At the end of each drone arm two motors sit back to back on flat plates. This part joins both plates to the arm's tube. Each craft has four: 200 a year.

Datum: rotor axis and tube axis; x runs outward along the tube, z along the rotor axis, mm.

- Tube: carbon, 18 outside, 14 inside, ending at x -21.5. It has a 3.1 hole through its upper wall at x -29, to fix its angle.
- Leads come out of the tube's bore and must not chafe.
- Motor plates: inner faces at z ±15.5, M3 screws at x -24, y ±13.
- Room: 33.2 wide between ribs of the fairing, x -36 to -18.5. Toward the arm it narrows, to 20 at x -40; beyond x -18.5 the motors' leads loop.
- Load: 46 N along the rotor axis, and 0.6 N m about it when one motor stops.
- The joint must come apart for a new tube.

Carbon tube should be gripped all round, without a thread in its wall. A slit clamp does that and comes off again. It is milled from aluminium 6061-T6, which holds M3 threads and a close bore.

The block is 15.5 mm long, 32.6 wide and 31 high, so both plates bear directly on it. It grips 14 mm of tube. The thrust's moment about the middle of that grip is 46 x 28.5 = 1,311 N mm, which presses on the tube near each end of the grip with about 140 N.

A 1 mm slit on one side is closed by one M3 screw at y -12.5. Its head is sunk 7.5 mm, clear of the upper plate. A pressed 3 mm dowel enters the tube's hole and fixes the angle.

Beyond the tube's end the bore narrows to 13 mm. A 15 mm bore would stop the tube too, but it would leave the cut edge of the tube's 14 mm bore standing 0.5 mm proud all round, and the leads could chafe on it. At 13 mm the metal covers that edge by 0.5 mm. Both edges of this bore are rounded by 0.5 mm, and the slit is deburred where it meets it, so that the leads bear on smooth metal. Their largest plug, 10.2 x 5.2 mm, is 11.4 mm across its corners and still passes.

The model, in build123d:

```python
"""Tip clamp. Slit clamp for a tube's tip; both motor plates are screwed to it."""

from build123d import *

TUBE_D = 18
TUBE_END = -21.5
PIN_D = 3
PRESS = 0.02  # interference of a pressed seat
M3_CLEAR = 3.2
M3_TAP = 2.5
POST_THREAD = 7
PINCH_Y = -12.5
SLIT = 1
LEAD_WAY, WAY_ROUND = 13, 0.5  # the leads' way past the tube's end, narrower than the tube's bore; the radius of its edges
POD_H = 36
MOTOR_PLATE = 2.5
POD_IN = POD_H / 2 - MOTOR_PLATE
CLAMP_X, CLAMP_W, CLAMP_EDGE, CLAMP_BOLT = (-35.5, -20), 32.6, 1, (-24, 13)
CLAMP_PINCH_X = -31.5
CLAMP_PINCH_SINK = 7.5
CLAMP_PIN_X = -29


def turned(*profile):
    """A solid of revolution about z from (radius, height) corners."""
    with BuildPart() as part:
        with BuildSketch(Plane.XZ):
            Polygon(*profile, align=None)
        revolve(axis=Axis.Z)
    return part.part


def rod(d, z0, z1, places=((0, 0),), on=Plane.XY):
    """Cylinders between two heights over a plane: bosses when added, holes when subtracted."""
    return [Solid.make_cylinder(d / 2, z1 - z0, Plane(on.from_local_coords((x, y, z0)), on.x_dir, on.z_dir)) for x, y in places]


def slab(x, y, z):
    """A box between two values on each axis."""
    return Solid.make_box(*(abs(b - a) for a, b in (x, y, z)), Plane(origin=(min(x), min(y), min(z))))


def cut(shapes):
    add(shapes, mode=Mode.SUBTRACT)


CLAMP_BOLTS = [CLAMP_BOLT, (CLAMP_BOLT[0], -CLAMP_BOLT[1])]

(mouth, end), r, way, pinch = CLAMP_X, TUBE_D / 2 + 0.01, LEAD_WAY / 2, [(CLAMP_PINCH_X, PINCH_Y)]
with BuildPart() as part:
    with BuildSketch(Plane.YZ.offset(mouth)):
        RectangleRounded(CLAMP_W, 2 * POD_IN, CLAMP_EDGE)
    extrude(amount=end - mouth)
    cut(Rot(0, 90, 0) * turned((0, mouth), (r + 0.5, mouth), (r, mouth + 0.5), (r, TUBE_END), (way, TUBE_END), (way, end), (0, end)))
    fillet([edge for edge in part.edges().filter_by(GeomType.CIRCLE) if abs(edge.radius - way) < 1e-4], WAY_ROUND)  # the leads bear here
    cut(slab(CLAMP_X, (-CLAMP_W / 2, 1 - way), (-SLIT / 2, SLIT / 2)))
    for z0, z1 in ((POD_IN - POST_THREAD, POD_IN), (-POD_IN, POST_THREAD - POD_IN)):
        cut(rod(3, z0, z1, CLAMP_BOLTS))
    cut(rod(M3_TAP, -POD_IN, POD_IN, CLAMP_BOLTS))
    cut(rod(3, -POD_IN, 0, pinch) + rod(M3_CLEAR, 0, POD_IN, pinch))
    cut(rod(6, POD_IN - CLAMP_PINCH_SINK, POD_IN, pinch))
    cut(rod(PIN_D - PRESS, 0, POD_IN, [(CLAMP_PIN_X, 0)]))

result = part.part
```
